This module holds the switch of a rack power strip and the hinged guard over it. Sizes are from the module's centre and front face.

- Switch: snaps into a 2 mm panel, opening 28.5 high × 22 wide, body 17 deep; pressed with 12 N.
- Guard: side walls 1.4 thick, 33.2 apart inside, with 2.2 mm holes 3.2 in front of the face. The pair 17.9 up is for hinging, the pair 15 down for holding it shut. Its top wall is open from 14.0 to 16.8 either side of centre. It is stiff, so this module must yield when it is fitted or opened.
- Body: 41.1 high inside, with rails top and bottom 19.7 to 25.3 deep, tips 15.0 from centre; entry from the side.
- Neighbours leave 43.7 of length.
- Flame class V-0.
- 30,000 a year.

The guard cannot flex, so the springs belong here. I mould the carrier in PC-ABS V0, with a 2 mm face and legs notched for the rails.

A 1.2 mm wall stands on each side of the switch, its outer face 16.3 from centre, 0.3 inside the guard. Slits in the face free both ends of each wall. The upper ends carry 2 mm round pivots that enter the guard's walls by 0.7. The lower ends carry cones that enter by 0.4.

Strain is 1.5 × thickness × deflection / length². That gives 1.5 × 1.2 × 0.4 / 8.9² = 0.9% each time the guard passes the cones, and 1.1% at the pivots when it is fitted. The pivots are chamfered in front only, so the guard goes on easily and their square rear half holds it.

The slits weaken the face beside the switch. Webs 5 mm deep behind it carry the finger's push past them to the legs.

The part in FreeCAD (millimetres):

```python
"""Switch carrier. Two walls flank the switch; their slit ends spring, and carry the guard's pivots and detents.

The origin is the centre of the front face; y runs down and z to the rear.
"""

import math

import FreeCAD as App
import Part
from FreeCAD import Vector

HEIGHT = 43.5
SIDE_WALL = 1.2
PORT_Y = 22.5
PORT_Z = 17.8
RAIL = 5.6
CARRIER_W = 43
MODULE_H, SEAM = HEIGHT - 2 * SIDE_WALL - 0.4, 0.3
FACE, DRAFT, PLAY, ROOT_R, CORNER_R = 2, 0.5, 0.2, 0.5, 0.6
LEG_T, LEG_W, LEG_END = 1.6, 10, 29
RAIL_FRONT, RAIL_BACK = PORT_Y - RAIL / 2 - PLAY, PORT_Y + RAIL / 2 + PLAY
RAIL_TIP = PORT_Z - RAIL / 2 - PLAY
RIB = 1.4
SWITCH_CUT = (28.5, 22)
HINGE_UP = 17.9
HINGE_OUT = 3.2
PIVOT_R, PIVOT_X, DETENT = 1, 17.3, (1.3, 0.3, 0.8)  # round pins, and cones
DETENT_DOWN, DETENT_FREE = 15, 10.5
ARM_X, ARM_T, ARM_EYE, HINGE_FREE, SLIT, SUNK = 16.3, 1.2, 1.6, 12.5, 1.2, 0.1
WEB_X, WEB_Y, WEB_DEEP = 13, 16.8, 5


def block(width, height, depth, x, y, z):
    """A box centred on x and y that starts at z."""
    return Part.makeBox(width, height, depth, Vector(x - width / 2, y - height / 2, z))


def rectangle(width, height, x, y, radius=0):
    """Corners for drafted()."""
    x0, x1, y0, y1 = x - width / 2, x + width / 2, y - height / 2, y + height / 2
    return [(x0, y0, radius), (x1, y0, radius), (x1, y1, radius), (x0, y1, radius)]


def drafted(corners, z, depth, draft=DRAFT):
    """A solid on square corners (x, y, radius), counterclockwise, that narrows away from z."""
    up = Vector(0, 0, 1)
    inset = abs(depth) * math.tan(math.radians(draft))
    points = [Vector(x, y, z) for x, y, radius in corners]
    joints = []
    for i, point in enumerate(points):
        before = (point - points[i - 1]).normalize()
        after = (points[(i + 1) % len(points)] - point).normalize()
        turn = before.cross(after).z
        far = point + up.cross(before + after) * inset + up * depth
        radius = corners[i][2]
        far_radius = radius - turn * inset if radius else 0
        arrive = (point - before * radius, far - before * far_radius)
        leave = (point + after * radius, far + after * far_radius)
        centre = point + (after - before) * radius
        joints.append((arrive, leave, centre, up * turn))

    # flat sides and round corners, in order around the outline
    sides = []
    for i, (arrive, _, centre, axis) in enumerate(joints):
        leave = joints[i - 1][1]
        sides.append(
            Part.Face(Part.makePolygon([leave[0], arrive[0], arrive[1], leave[1], leave[0]]))
        )
        if corners[i][2]:
            sides.append(Part.makeLine(*arrive).revolve(centre, axis, 90))
    ends = []
    for level in (z, z + depth):
        rim = [e for side in sides for e in side.Edges if abs(e.CenterOfMass.z - level) < 0.01]
        ends.append(Part.Face(Part.Wire(rim)))
    solid = Part.Solid(Part.Shell(sides + ends))
    if solid.Volume < 0:
        solid.reverse()
    return solid


def module(width):
    """A face on legs that are notched for the housing's rails."""
    plate = block(width, MODULE_H, FACE, 0, 0, 0)
    plate = plate.makeChamfer(SEAM, [e for e in plate.Edges if e.CenterOfMass.z < 0.01])
    leg_x, leg_y = (width - LEG_T) / 2, (MODULE_H - LEG_W) / 2
    legs = [
        drafted(rectangle(LEG_T, LEG_W, x, y), FACE, LEG_END - FACE)
        for x in (-leg_x, leg_x)
        for y in (-leg_y, leg_y)
    ]
    body = plate.fuse(legs).removeSplitter()
    roots = [
        e
        for e in body.Edges
        if abs(e.CenterOfMass.x) < width / 2 - SEAM
        and abs(e.CenterOfMass.y) < RAIL_TIP + 2
        and abs(e.CenterOfMass.z - FACE) < 0.1
    ]
    notch_y = RAIL_TIP + LEG_W / 2
    notches = [
        block(width, LEG_W, RAIL_BACK - RAIL_FRONT, 0, y, RAIL_FRONT) for y in (-notch_y, notch_y)
    ]
    return body.makeFillet(ROOT_R, roots).cut(notches)


top, bottom = -HINGE_UP - ARM_EYE, DETENT_DOWN + ARM_EYE
arm_mid = ARM_X - ARM_T / 2

carrier = module(CARRIER_W).cut(block(SWITCH_CUT[1], SWITCH_CUT[0] + 0.2, FACE, 0, 0, 0))
for start, free in (top - SLIT, HINGE_FREE), (bottom - DETENT_FREE, DETENT_FREE):
    y = start + (free + SLIT) / 2
    slits = [block(ARM_T + 2 * SLIT, free + SLIT, FACE, x, y, 0) for x in (-arm_mid, arm_mid)]
    carrier = carrier.cut(slits)

# webs: they carry a push on the switch past the slits to the legs
web_x, web_y = WEB_X + RIB / 2, WEB_Y + RIB / 2
leg_in, leg_out = CARRIER_W / 2 - LEG_T, CARRIER_W / 2
low, high = top + HINGE_FREE, bottom - DETENT_FREE
half = [
    (web_x, -web_y, CORNER_R + RIB),
    (web_x, low, CORNER_R),
    (ARM_X - ARM_T, low, CORNER_R),
    (ARM_X - ARM_T, top, 0),  # deeper behind the hinge
    (ARM_X, top, 0),
    (ARM_X, low, CORNER_R),
    (leg_in, low, CORNER_R),
    (leg_in, -MODULE_H / 2, 0),
    (leg_out, -MODULE_H / 2, 0),
    (leg_out, MODULE_H / 2, 0),
    (leg_in, MODULE_H / 2, 0),
    (leg_in, high, CORNER_R),
    (web_x, high, CORNER_R),
    (web_x, web_y, CORNER_R + RIB),
]
outline = half + [(-x, y, radius) for x, y, radius in reversed(half)]
webs = drafted(outline, FACE, WEB_DEEP)

# the cells between the webs widen to the rear
cell_y, cell_h = (low + high) / 2, high - low - 2 * RIB
for x0, x1, y, height in (
    (RIB / 2 - WEB_X, WEB_X - RIB / 2, 0, 2 * WEB_Y - RIB),
    (web_x, ARM_X - ARM_T, cell_y, cell_h),
    (ARM_T - ARM_X, -web_x, cell_y, cell_h),
    (ARM_X, leg_in, cell_y, cell_h),
    (-leg_in, -ARM_X, cell_y, cell_h),
):
    cell = rectangle(x1 - x0, height, (x0 + x1) / 2, y, CORNER_R)
    webs = webs.cut(drafted(cell, FACE, WEB_DEEP, -DRAFT))
carrier = carrier.fuse(webs).removeSplitter()

cells = [
    f
    for f in carrier.Faces
    if f.BoundBox.ZLength < 0.01
    and abs(f.CenterOfMass.z - FACE) < 0.01
    and abs(f.CenterOfMass.y) < 1
    and f.BoundBox.YLength < 2 * WEB_Y
]
carrier = carrier.makeFillet(ROOT_R, [edge for cell in cells for edge in cell.OuterWire.Edges])

wall_y, wall_h = (top + bottom) / 2, bottom - top
for x in (-arm_mid, arm_mid):
    carrier = carrier.fuse(block(ARM_T, wall_h, FACE, x, wall_y, 0))
    carrier = carrier.fuse(drafted(rectangle(ARM_T, wall_h, x, wall_y), 0, -HINGE_OUT - ARM_EYE))
carrier = carrier.removeSplitter()

pivot = Part.makeCylinder(
    PIVOT_R,
    PIVOT_X - ARM_X + SUNK,
    Vector(ARM_X - SUNK, -HINGE_UP, -HINGE_OUT),
    Vector(1, 0, 0),
)
# lead-in for fitting; the rear half, which holds the guard, stays square
reach = 2 * PIVOT_R
corner = Vector(PIVOT_X, -HINGE_UP - reach, -HINGE_OUT)
lead_in = Part.Face(
    Part.makePolygon(
        [corner, corner + Vector(-reach, 0, -reach), corner + Vector(0, 0, -reach), corner]
    )
).extrude(Vector(0, 2 * reach, 0))
pivot = pivot.cut(lead_in)
detent = Part.makeCone(
    *DETENT,
    Vector(ARM_X - SUNK, DETENT_DOWN, -HINGE_OUT),
    Vector(1, 0, 0),
)
for part in pivot, detent:
    carrier = carrier.fuse(part).fuse(part.mirror(Vector(0, 0, 0), Vector(1, 0, 0)))

result = carrier.removeSplitter()
Part.show(result)
```
